Design the front closure of a tubular housing in which a spring-loaded holder slides. The holder carries a stainless tube, 12 mm across, that comes out through the closure and moves up to 25 mm in and out at every cycle.

With the housing's front face as datum:
- The housing is 35 mm outside, threaded M27 x 1.5 for 12.5 mm inward.
- The holder, 24.9 mm across, must come to rest 10 mm inside the face. Its spring presses it there with 15 N.
- The tube must be guided here and run freely.
- A collar on the tube comes back to 21 mm in front of the face.
- The closure must come off with a spanner when the spring is serviced.

The air is dry. Yearly need: 12.

The part is at once a lid, a stop and a plain bearing. Phosphor bronze runs well against the stainless tube, so I turn the whole cap from it and need no separate bush.

The threaded spigot is 10 mm long, and its end is the holder's stop. A relief of 24.8 mm diameter behind the thread lets the head seat flat on the housing.

The head is 32 mm across and 6 mm thick, with two flats 30 mm apart for the spanner. A boss 20 mm across adds 4 mm in front. The bore is therefore 20 mm long, more than one and a half times the tube's diameter, which keeps the tube straight. It measures 12.1 mm, for 0.1 mm of play, with a lead-in at each end. The cap ends 10 mm in front of the housing, 11 mm short of the collar.

The part in CadQuery (millimetres):

```python
"""Housing cap."""

import cadquery as cq

LEAD_IN = 0.5
HOUSING_THREAD = 27
HOUSING_CAP_D = 32
HOUSING_CAP_T = 6
HOUSING_CAP_THREAD_L = 10
CAP_RELIEF = (24.8, 2.65)
CAP_FLATS = (30, 0, HOUSING_CAP_T)
CAP_BOSS_D = 20
CAP_BOSS_L = 4
SLEEVE_D = 12
CHAMFER = 1


def spanner_flats(across_flats, start, end):
    return (
        cq.Workplane("XY")
        .pushPoints([((start + end) / 2, side * (across_flats / 2 + 5)) for side in (-1, 1)])
        .box(end - start, 10, 40)
    )


start, end, (neck, relief) = -HOUSING_CAP_THREAD_L, HOUSING_CAP_T + CAP_BOSS_L, CAP_RELIEF
bore = SLEEVE_D + 0.1

# Half section about X, with the chamfered rims and the bore's lead-ins
profile = [
    (start, bore / 2 + LEAD_IN),
    (start, HOUSING_THREAD / 2 - CHAMFER),
    (start + CHAMFER, HOUSING_THREAD / 2),
    (-relief, HOUSING_THREAD / 2),
    (-relief, neck / 2),
    (0, neck / 2),
    (0, HOUSING_CAP_D / 2),
    (HOUSING_CAP_T - CHAMFER, HOUSING_CAP_D / 2),
    (HOUSING_CAP_T, HOUSING_CAP_D / 2 - CHAMFER),
    (HOUSING_CAP_T, CAP_BOSS_D / 2),
    (end - CHAMFER, CAP_BOSS_D / 2),
    (end, CAP_BOSS_D / 2 - CHAMFER),
    (end, bore / 2 + LEAD_IN),
    (end - LEAD_IN, bore / 2),
    (start + LEAD_IN, bore / 2),
]

cap = (
    cq.Workplane("XY")
    .polyline(profile)
    .close()
    .revolve(360, (0, 0, 0), (1, 0, 0))
    .cut(spanner_flats(*CAP_FLATS))
)

result = cap
```
